The steel frame inside a treadmill console needs its middle member.

Measure from the member's own centre. A foot plate 214 mm wide is welded flat against its rear side and bolts to the mast. At each end an arm of 25.4 mm square tube with a 1.9 mm wall is welded on; the arms' centre lines meet the member's 166 mm out and sweep 30° toward the runner. They carry fans, speakers and a hand bar.

Worst case, the runner hauls 300 N on one end of that bar, 372 mm out and 180 mm in front of your member, in any direction. The shells hide it all, and the room is dry. 2,000 are needed a year.

A closed tube suits this load, because the pull both bends and twists the member. Using the arms' own section, 25.4 mm square with a 1.9 mm wall in mild steel, lets the mitred edges meet all round for welding.

The critical place is the foot plate's edge, 107 mm out. Under a pull straight up or down, bending is 300 x (372 - 107) = 80 N·m, which on 1,190 mm³, with the corners rounded, gives 67 MPa. Twist is 300 x 180 = 54 N·m, or 26 MPa in shear. Combined, that is about 81 MPa.

A slanting pull is worse, as it bends the tube both ways at once. Take 212 N upward and 212 N level, square to the level lever of √(265² + 180²) = 320 mm. The bending is 56 and 68 N·m, and the two add up at a corner: 124 N·m on 1,300 mm³ there gives 95 MPa. With 18 MPa of shear from the twist, that is about 100 MPa against a yield of 235.

The member is 332 mm long on its centre line. Each end is sawn at 15°, half of the arm's sweep, so the two cut faces match. It has no holes: everything is welded to it or carried by its neighbours.

The model, in OpenSCAD:

```openscad
// Console beam, about its own centre: x along it, z toward the runner.

$fn = 96;

THIN = 1.52;
BEAM = [25.4, 25.4, 1.9];
BEAM_Z = -118;
SWEEP = 30;
WING_AT = [328, -8];
BEAM_X = WING_AT[0] - (WING_AT[1] - BEAM_Z - (THIN + BEAM[1] / 2) / cos(SWEEP)) / tan(SWEEP);

module rounded_rect(w, h, radius) {
    offset(r = radius)
        square([w - 2 * radius, h - 2 * radius], center = true);
}

module box_tube(section, length) {
    w = section[0];
    h = section[1];
    wall = section[2];
    radius = 2 * wall;

    rotate([90, 0, 90])
        linear_extrude(height = length, center = true)
            difference() {
                rounded_rect(w, h, radius);
                rounded_rect(w - 2 * wall, h - 2 * wall, radius - wall);
            }
}

// the mitred ends seen from above, deeper than the tube
reach = BEAM[1];
lean = reach * tan(SWEEP / 2);

module mitre() {
    rotate([90, 0, 0])
        linear_extrude(height = 2 * BEAM[0], center = true)
            polygon([
                [-BEAM_X - lean, -reach],
                [BEAM_X + lean, -reach],
                [BEAM_X - lean, reach],
                [-BEAM_X + lean, reach],
            ]);
}

module beam() {
    intersection() {
        box_tube(BEAM, 2 * (BEAM_X + 10));
        mitre();
    }
}

beam();
```
